Under the violet dome of a cat toy sit three bright lamps, a circuit board and a motor. This part blurs the lamps into soft patches of colour and hides the rest.
- Datum: the ground and the toy's upright axis.
- Dome's inner surface: radius 43.5 mm at height 60.3 mm, curving up to 90.2 mm at the axis.
- Support: six radial ribs at height 60.3 mm, between radii 40.6 and 48.4 mm.
- Lamps: 25 mm from the axis, on a board whose top is at 71.4 mm.
- Motor: reaches 81 mm high at radius 28.3 mm, and its tags 84 mm at radius 22 mm.
- The dome takes all outside loads; this part must only stay in place when the toy is shaken or dropped.
- 100,000 are needed a year, at low cost.

Nothing presses on this part, so it can be milky polystyrene, which is cheap, flows well in thin walls and scatters light evenly.

It follows the dome's inner surface 0.2 mm away and stands on the ribs. Dome and ribs trap it, so it has no clips or screws that would throw shadows. Keeping it close to the dome also puts it as far from the lamps as the room allows, which spreads each colour over a wider patch.

The wall is 1.2 mm throughout, so the light is equally soft everywhere. That leaves just over 1 mm to the motor's corner and its tags.

A flat 0.3 mm deep on one side of the foot takes the gate. Its stub then stands clear of the dome and can't push the part off centre.

The part in build123d (millimetres):

```python
"""Diffuser."""

import functools
from build123d import *

TOP_Z = 92
DOME_R, DOME_CORNER_R, DOME_WEIGHT = 45.3, 44.5, 0.85
DRAFT = 0.75
PLAY = 0.2
GATE_FLAT = 0.3  # off one side of the foot, so that the gate's stub stands clear of the dome
DOME_WALL = 1.8
DIFFUSER_WALL = 1.2
FLANGE_Z = 60.3


@functools.cache
def dome_body(inset=0):
    foot, top = (DOME_R - inset, FLANGE_Z), (0, TOP_Z - inset)
    with BuildPart() as body:
        with BuildSketch(Plane.XZ):
            with BuildLine():
                Bezier(foot, (DOME_CORNER_R - inset, top[1]), top, weights=[1, DOME_WEIGHT, 1])
                Polyline(top, (0, FLANGE_Z), foot)
            make_face()
        revolve(axis=Axis.Z)
    return body.part


with BuildPart() as diffuser:
    add(dome_body(DOME_WALL + PLAY))
    add(dome_body(DOME_WALL + PLAY + DIFFUSER_WALL), mode=Mode.SUBTRACT)
    foot = Pos(diffuser.part.bounding_box().max.X - GATE_FLAT, 0, FLANGE_Z)
    split(bisect_by=Plane(foot * Rot(0, 90 - DRAFT, 0)), keep=Keep.BOTTOM)

result = diffuser.part
```
